Two clamp bodies of a scaffold coupler lie back to back, and this pin holds them together for life while they turn freely by hand. Each has a 16.5 mm hole, and 7 mm from its turning face a round recess, about 24 mm across and 5 mm deep, above which a scaffold tube lies; nothing may touch the tube. The pin must bear 14 kN in shear and leave 0.2 to 1 mm of end play after the bodies' zinc, 0.07 mm on every face, and it works outdoors; we make 500,000 a year and can only deform unhardened steel at assembly.

With 5 mm of recess at each end there is no room for a nut, so the pin is headed at one end and closed over at the other. It is cold headed from soft C10C wire and zinc plated. The 16 mm shank has 201 mm², so 14 kN gives 70 MPa.

The made head is 22 mm across and 4 mm high, which leaves 1 mm under the tube when it is bedded, and about 0.5 mm when it has lifted by the end play. The tail is a ring with a 10 mm bore, rolled out to 21 mm across and 3.5 mm high. Being hollow, it folds over without swelling the shank in its hole. The bore stops where the tail begins, so the shank is solid at the shear plane.

Between the heads the pin measures 14.8 mm, against 14 mm for the two bodies. Four coated faces take about 0.3 mm of the difference, and some 0.5 mm of play remains.

CAD program (CadQuery, mm):

```python
"""Pivot pin. As set: the hollow tail is rolled over."""

import cadquery as cq

ROOT_R = 2
RECESS_Z = 7
PIN_D = 16
PIN_HEAD_D = 22
PIN_HEAD_H = 4
PIN_HEAD_R = 1.5
PIN_BORE, PIN_TAIL_D, PIN_TAIL_H = 10, 21, 3.5  # the tail is hollow, and is rolled over without swelling the shank
RIVET_NECK_R, FACE_GAP = 0.3, 0.8  # the gap is the pivot's end play, of which the zinc takes 0.3 mm
PIN_GRIP = 2 * RECESS_Z + FACE_GAP


def rivet_profile(shank_d, length, head_d, head_h, head_r):
    """Half of a rivet's section as headed: the shank stands on z = 0, the head hangs below."""
    return (
        cq.Workplane("XZ")
        .moveTo(0, -head_h)
        .lineTo(head_d / 2 - head_r, -head_h)
        .tangentArcPoint((head_r, head_r))
        .lineTo(head_d / 2, 0)
        .lineTo(shank_d / 2 + RIVET_NECK_R, 0)
        .tangentArcPoint((-RIVET_NECK_R, RIVET_NECK_R))
        .lineTo(shank_d / 2, length)
        .lineTo(0, length)
        .close()
    )


tail = (
    cq.Workplane("XY", origin=(0, 0, PIN_GRIP))
    .circle(PIN_TAIL_D / 2)
    .circle(PIN_BORE / 2)
    .extrude(PIN_TAIL_H)
)

pin = (
    rivet_profile(PIN_D, PIN_GRIP, PIN_HEAD_D, PIN_HEAD_H, PIN_HEAD_R)
    .revolve(360, (0, 0, 0), (0, 1, 0))
    .union(tail)
    .faces(">Z")
    .edges()
    .fillet(ROOT_R)
)

result = pin
```
